Six battery packs plug in radially round a hexacopter's body. Design the bay that guides one pack and keeps it in.

Sizes are from the body's axis, outward along the bay, and up from the lower deck:
- The decks are 46 mm apart and end at 143 mm; below and beyond that edge there is free air.
- Both decks have 3.4 mm holes at 128 mm out, 42.2 mm to each side.
- Pack: 100 long, 76 wide, 42.4 mm high, 0.52 kg. Its inner end stops at 66 mm against a socket that floats 0.8 mm. The socket's post fills 54 to 66 mm.
- One lower edge of the pack has a rabbet 2.4 mm wide and 3.2 mm high, from the inner end to 154 mm.
- Boom roots, 36 mm wide, stand at 30 degrees to each side from 128 to 166 mm.
- Packs are changed by hand without tools, must not go in upside down, and must stay in at any tilt.
- 60 a year.

Guides, a spring catch and screw bosses in one thin-walled piece suit sintered PA12: it needs no tool and bends without cracking.

A tray with walls 8 mm high starts at 78 mm, clear of the socket's post, and leaves 0.4 mm each side of the pack, within the socket's float. Further out it becomes a shell, 92 mm wide, with a window in each side, that fills the height between the decks. A rib, 2.4 mm wide and 2.8 mm high, runs in the pack's rabbet; a pack turned over hits it.

The catch is a tongue in the 1.5 mm floor, 30 mm wide, slit free from 143 mm outward, just where the deck ends, so it can bend down. Its 3 mm barb stands 0.4 mm beyond the pack. Pressing it clear strains the root by 1.5 × 1.5 × 3 / 23.4² = 1.2%, which this nylon takes repeatedly. The barb's outer side is a ramp for the thumb, and for that the mouth reaches 177 mm.

Solid corners at the deck holes take thread-forming screws in 2.4 mm pilots.

The part in FreeCAD (millimetres):

```python
"""Battery bay. An open mouth with a flange; behind it a tray guides the pack. A tongue in the floor catches the pack, and a thumb on its ramp frees it."""

import FreeCAD as App
import Part
from FreeCAD import Vector

DECK_GAP = 46
PILOT = 2.4
BAY_MOUTH, BAY_FLANGE, BAY_SHELL, BAY_BACK = 177, 164, 132, 78
BAY_W, BAY_FLANGE_W, BAY_WALL, BAY_FLOOR = 92, 104, 2, 1.5
BAY_SCREW, BAY_DIMPLE = (128, 42.2), (172, 37)
PACK = (100, 76, 42.4)
PACK_X = 66
PACK_PLAY = 0.4
PACK_KEY, PACK_KEY_END = (2.4, 3.2), 150  # a rabbet in one lower edge rides on a rib of the bay, so the pack goes in one way only
CATCH_ROOT = 143
CATCH_W = 30
CATCH_BARB = 3


def mirrored(points):
    return [(x, -y) for x, y in reversed(points)] + list(points)


def prism(points, direction):
    return Part.Face(Part.makePolygon(points + points[:1])).extrude(direction)


guide, front = PACK[1] / 2 + PACK_PLAY, PACK_X + PACK[0] + PACK_PLAY

outline = mirrored([(BAY_MOUTH, BAY_FLANGE_W / 2), (BAY_FLANGE + 3, BAY_FLANGE_W / 2), (BAY_FLANGE, BAY_W / 2), (BAY_SHELL - 8, BAY_W / 2)])
bay = prism([Vector(x, y, 0) for x, y in outline], Vector(0, 0, DECK_GAP))

cavity = mirrored([(BAY_MOUTH, BAY_W / 2 + 2), (BAY_FLANGE + 5, BAY_W / 2 + 2), (BAY_FLANGE + 3, BAY_W / 2 - BAY_WALL),
                   (BAY_SHELL + 8, BAY_W / 2 - BAY_WALL), (BAY_SHELL, guide), (BAY_SHELL - 8, guide)])
bay = bay.cut(prism([Vector(x, y, BAY_FLOOR) for x, y in cavity], Vector(0, 0, DECK_GAP - 2 * BAY_FLOOR)))

window = Part.makeBox(18, 2 * BAY_W, 30, Vector(BAY_SHELL + 10, -BAY_W, DECK_GAP / 2 - 15))
window = window.makeFillet(2, [e for e in window.Edges if e.BoundBox.YLength > 1])
bay = bay.cut(window)

tray_length = BAY_SHELL - 8 - BAY_BACK
tray = [Part.makeBox(tray_length, 2 * (guide + BAY_WALL), BAY_FLOOR, Vector(BAY_BACK, -guide - BAY_WALL, 0))]
for y in (-guide - BAY_WALL, guide):
    tray.append(Part.makeBox(tray_length, BAY_WALL, 8, Vector(BAY_BACK, y, 0)))
tray.append(Part.makeBox(PACK_KEY_END - BAY_BACK, PACK_KEY[0], PACK_KEY[1] - PACK_PLAY, Vector(BAY_BACK, guide - PACK_KEY[0], BAY_FLOOR)))
bay = bay.multiFuse(tray).removeSplitter()

opening = Part.makeBox(40, 50, BAY_FLOOR, Vector(86, -25, 0))
opening = opening.makeFillet(6, [e for e in opening.Edges if e.BoundBox.ZLength > 1])
bay = bay.cut(opening)
for y in (-CATCH_W / 2 - 1, CATCH_W / 2):
    bay = bay.cut(Part.makeBox(BAY_MOUTH - CATCH_ROOT, 1, BAY_FLOOR, Vector(CATCH_ROOT, y, 0)))

barb = [(front, BAY_FLOOR), (BAY_MOUTH, BAY_FLOOR), (front + 2, BAY_FLOOR + CATCH_BARB), (front, BAY_FLOOR + CATCH_BARB)]
bay = bay.fuse(prism([Vector(x, -CATCH_W / 2, z) for x, z in barb], Vector(0, CATCH_W, 0))).removeSplitter()

for x, y in mirrored([BAY_SCREW]):
    bay = bay.cut(Part.makeCylinder(PILOT / 2, DECK_GAP, Vector(x, y, 0)))
for s in (-1, 1):
    bay = bay.cut(Part.makeCylinder(1, 2, Vector(BAY_DIMPLE[0], s * BAY_FLANGE_W / 2, BAY_DIMPLE[1]), Vector(0, -s, 0)))

result = bay.removeSplitter()
Part.show(result)
```
